Design the duct round the upright propeller of a pool cleaner's pump. It leads filtered water, about 19 m³/h, up to the outlet grille.

Heights count from the tops of four posts, which stand on a 27.5 mm radius at 45° to the machine's axes and take 3.5 mm tapping screws. The posts are 16 mm tall, and all the water comes in sideways between them. The propeller is 62 mm across and turns between 10 and 29 mm up at 2,800 rpm. It must not touch, yet little water should slip back past its tips. Above, a collar under the top panel is 70 mm across inside and starts 44 mm up. The grille's spokes start at 47 mm and reach 32 mm from the axis. The panel is lowered on last, blind.

Chlorinated water, no outside load. 20,000 a year.

The propeller's 31 mm radius sets the bore. I take 32 mm at the bottom, opening to 32.5 mm at the top for draft, which leaves 1 to 1.3 mm at the blade tips.

Water turns sharply in from the side, so the lower edge flares to 33.8 mm as a short bell mouth, with a lip outside it. Four feet, 8 mm wide and 2.5 mm thick, reach inward from the lip to the posts. The screws go in from above, and their heads end about 4.5 mm under the propeller.

The duct is 47 mm tall, so its top stands 3 mm inside the panel's collar. With 0.6 mm of play all round, the panel goes on without force once it is centred. But a panel lowered blind and more than 0.6 mm off centre lands on the rim if that is square. So the outer top edge has a chamfer 1 mm wide and 1.5 mm high, which guides in a collar up to 1.6 mm off. Below the chamfer, 1.5 mm of the overlap keeps the narrow gap, so little water leaks back. The bore clears the ends of the spokes.

With no load but the water, unfilled PP is enough. The wall thins from 2.9 to 1.9 mm, and to 0.9 mm at the chamfered rim, and the piece comes out of a plain two-part mould.

The part in CadQuery (millimetres):

```python
"""Pump duct. z counts from the floor under the cleaner; the posts' tops are at z = 202."""

import cadquery as cq

CLEAR = {2.9: 3.3, 3: 3.4, 3.5: 3.9, 4: 4.5, 4.2: 4.6, 5: 5.5}
DUCT_R, DUCT_Z, DUCT_POST_R = 32, (202, 249), 27.5

z0, z1 = DUCT_Z
duct = (
    cq.Workplane("XZ")
    .polyline([
        (DUCT_R, z0 + 2.5),
        (DUCT_R + 1.8, z0),
        (DUCT_R + 4.6, z0),
        (DUCT_R + 4.6, z0 + 1.5),
        (DUCT_R + 2.9, z0 + 3),
        (DUCT_R + 2.4, z1 - 1.5),
        (DUCT_R + 1.4, z1),
        (DUCT_R + 0.5, z1),
    ])  # the chamfer at the top guides the panel's collar on
    .close()
    .revolve(360, (0, 0, 0), (0, 1, 0))
)

foot_start, foot_end = DUCT_POST_R - 4, DUCT_R + 4
foot = (
    cq.Workplane("XY", origin=((foot_start + foot_end) / 2, 0, z0))
    .rect(foot_end - foot_start, 8)
    .extrude(2.5)
    .edges("|Z")
    .fillet(3)
    .faces(">Z")
    .workplane(origin=(DUCT_POST_R, 0, 0))
    .hole(CLEAR[3.5])
)
for k in range(4):
    duct = duct.union(foot.rotate((0, 0, 0), (0, 0, 1), 45 + 90 * k))

result = duct
```
